- Covers the soldered back of a quadcopter's battery plug, and gives the fingers a hold to pull it.
- Datum: centre of the plug's rear face, y 0, leads toward +y, mm.
- Plug body: 14.8 wide, 8.2 high, with finger hollows in top and bottom that leave 6.6 at mid-width. Two solder cups, 4.5 diameter, at x ±3.6, reach to y 4.
- Two leads, 2.2 diameter, leave side by side at x ±1.15, about 1.4 above centre at y 12, and then bend sharply down to the battery.
- It is bonded to a short stub on the plug, 11.9 wide, 5.3 high and 2 long, with 0.08 a side for the glue.
- Pulled many times a day, and the only way to cut the power in an emergency. The cups carry up to 46 A and must not be touched.
- 3,000 a year.

The boot must insulate, flex with the leads and survive daily pulling, so it is a soft PVC moulding, open at both ends and cored from the wide one.

For the first 4.4 mm the flanks run almost straight, 14.4 mm wide and 7.8 mm high. That covers the solder cups and gives the fingers a flat hold instead of a wedge they would slip from. Inside, about 12.1 x 5.5 mm clears both cups.

Behind the grip it narrows to roughly 7.0 x 4.8 mm at y = 12 and rises by 1.4 mm to follow the leads. Measured across the boot, the wall is 1.15 mm throughout (about 1.04 mm square to the sloping flanks), so the rear opening is about 4.7 x 2.5 mm, close round two leads that measure 4.5 x 2.2 mm together. This moves their bend away from the solder. Corners are rounded to 1.7 mm.

The model, in CadQuery:

```python
"""Plug boot."""

import math
import cadquery as cq

DRAFT = 1
CUP_L = 4
BOOT_L = 12
BOOT_RISE = 1.4
BOOT_T = 1.15
BOOT_GRIP = CUP_L + 0.4  # the boot's flanks run straight over the solder cups, and give the fingers their hold


def boot_section(y, wall):
    """Behind its grip, the boot narrows to the two leads."""
    share, draft = max(y - BOOT_GRIP, 0) / (BOOT_L - BOOT_GRIP), y * math.tan(math.radians(DRAFT / 2))
    width = 2 * (7.2 - 3.6 * share - draft - wall)
    height = 2 * (3.9 - 1.4 * share - draft - wall)
    section = cq.Sketch().rect(width, height).vertices().fillet(1.7 - wall)
    return section.moved(cq.Location(cq.Vector(0, BOOT_RISE * share, -y)))


def boot_body(wall):
    sections = [boot_section(y, wall) for y in (0, BOOT_GRIP, BOOT_L)]
    return cq.Workplane("XZ").placeSketch(*sections).loft(ruled=True)


boot = boot_body(0).cut(boot_body(BOOT_T))

result = boot
```
